Under each foot of a walking toy robot are two rollers that may turn one way only. Design the roller body. Datum: its axle's middle; x along the axle.

It turns together with a 2 mm steel axle, 25.8 mm long and knurled over the middle 6 mm. The ends run in saddles whose inner faces are at x ±11.25. It carries two rubber tyres, 8.5 mm in bore, 4 mm wide and 14 mm outside, between x 4 and 8 on each side.

A fixed lip, 5 mm wide and centred on x = 0, lies ahead with its underside at axle height. Its edge is 6.2 mm from the axis when the foot moves ahead and 5.2 mm when it is pushed back. In the first case the roller must spin freely; in the second it must lock, within 6 mm of tread travel once the lip is at 5.2 mm. Traction at the tread is up to 5 N. The floor is dusty at times. Quantity: 400,000 a year.

Locking within 6 mm of tread travel sets the number of teeth. Eight teeth on a 14 mm tyre give π × 14/8 = 5.5 mm at worst.

The tips stand at 6.0 mm, so they pass the lip by 0.2 mm when the foot moves ahead and overlap it by 0.8 mm when it is pushed back. The roots are at 4.6 mm. The catching face of each tooth is radial, so it does not climb off the lip; the other side slopes away. Traction of 5 N gives 5 × 7/6 = 6 N at the tooth, which is slight. The ratchet is 8 mm wide, and its sides are shoulders for the tyres.

Acetal, injection moulded, slides well on the saddles. The tyre seats are 9.1 mm across, which stretches the bores. They are hollowed to rings 1.1 mm thick around a slim hub, which avoids a thick core. The hub ends at x ±10.9 and leaves 0.35 mm a side. The bore grips the axle only over the middle 6 mm.

CAD program (build123d, mm):

```python
"""Roller. A ratchet between two tyre seats. Z is the brief's x, along the axle; Y is up, and ahead is toward -X."""

import math
from build123d import *

PIN_DRAFT = 0.6
PRESS = 0.03  # interference of a moulded bore on a steel shaft; the crests of its knurl add 0.15 and are drawn plain
PIN_KNURL = (-3, 3)
TYRE_SEAT_D = 9.0
TYRE_W = 4.0
RATCHET_W = 8.0
ROLLER_HUB_D = 4.3
RATCHET_TEETH = 8
RATCHET_R = (4.6, 6.0)
AXLE_D = 2.0
SADDLE_X = 11.2


def tan(degrees):
    return math.tan(math.radians(degrees))


def polar(radius, degrees, centre=(0, 0)):
    return (centre[0] + radius * math.cos(math.radians(degrees)), centre[1] + radius * math.sin(math.radians(degrees)))


def turn_of(points):
    return sum(a[0] * b[1] - a[1] * b[0] for a, b in zip(points, [*points[1:], points[0]]))


def outline(points, radius=0.0):
    """A polygon with rounded corners, as a sketch."""
    with BuildSketch() as plan:
        Polygon(*(points if turn_of(points) > 0 else points[::-1]), align=None)
        if radius:
            fillet(plan.vertices(), radius)
    return plan.sketch


class Post(BasePartObject):
    """A round post or hole, d across at z0; it narrows toward z1 by the draft (widens, if that is negative)."""

    def __init__(self, d, z0, z1, draft=PIN_DRAFT, mode=Mode.ADD):
        height, seat = abs(z1 - z0), Plane((0, 0, z0), x_dir=(0.6, 0.8, 0), z_dir=(0, 0, z1 - z0))
        super().__init__(Solid.make_cone(d / 2, d / 2 - height * tan(draft), height, seat) if draft else Solid.make_cylinder(d / 2, height, seat), mode=mode)


class Prism(BasePartObject):
    """A sketch drawn at z0 and extruded to z1; it narrows on the way by the draft (widens, if that is negative)."""

    def __init__(self, sketch, z0, z1, draft=0.0, mode=Mode.ADD):
        solids = [Solid.extrude(face.moved(Pos(0, 0, z0)), (0, 0, z1 - z0)) for face in sketch.faces()]
        if draft:
            neutral = Plane((0, 0, z0), z_dir=(0, 0, z1 - z0))
            solids = [s.draft([f for f in s.faces() if abs(f.normal_at().Z) < 0.5], neutral, draft) for s in solids]
        super().__init__(Part(solids), mode=mode)


def bore_seat(d, z0, z1, low, high, step=0.0):
    """A bore from low to high that has its size between z0 and z1; beyond them it opens by the step and with draft."""
    Post(d, z0, z1, 0, Mode.SUBTRACT)
    for start, end in ((z0, low), (z1, high)):
        if start != end:
            Post(d + step, start, end, -PIN_DRAFT, Mode.SUBTRACT)


root, tip, pitch, seat = *RATCHET_R, 360 / RATCHET_TEETH, RATCHET_W / 2 + TYRE_W
with BuildPart() as roller:
    Prism(outline([polar(r, 183 + k * pitch + a) for k in range(RATCHET_TEETH) for r, a in ((root, 0), (tip, 0), (tip, 6))]), RATCHET_W / 2, -RATCHET_W / 2, PIN_DRAFT)
    for way in (1, -1):
        Post(TYRE_SEAT_D + 0.1, way * RATCHET_W / 2, way * seat)
        Post(TYRE_SEAT_D - 2.1, way * (seat + 0.1), way * 1.2, mode=Mode.SUBTRACT)
        Post(ROLLER_HUB_D, way * (SADDLE_X - 0.3), way * 1.2, -PIN_DRAFT)
    bore_seat(AXLE_D - PRESS, *PIN_KNURL, -SADDLE_X, SADDLE_X, 0.35)

result = roller.part
```
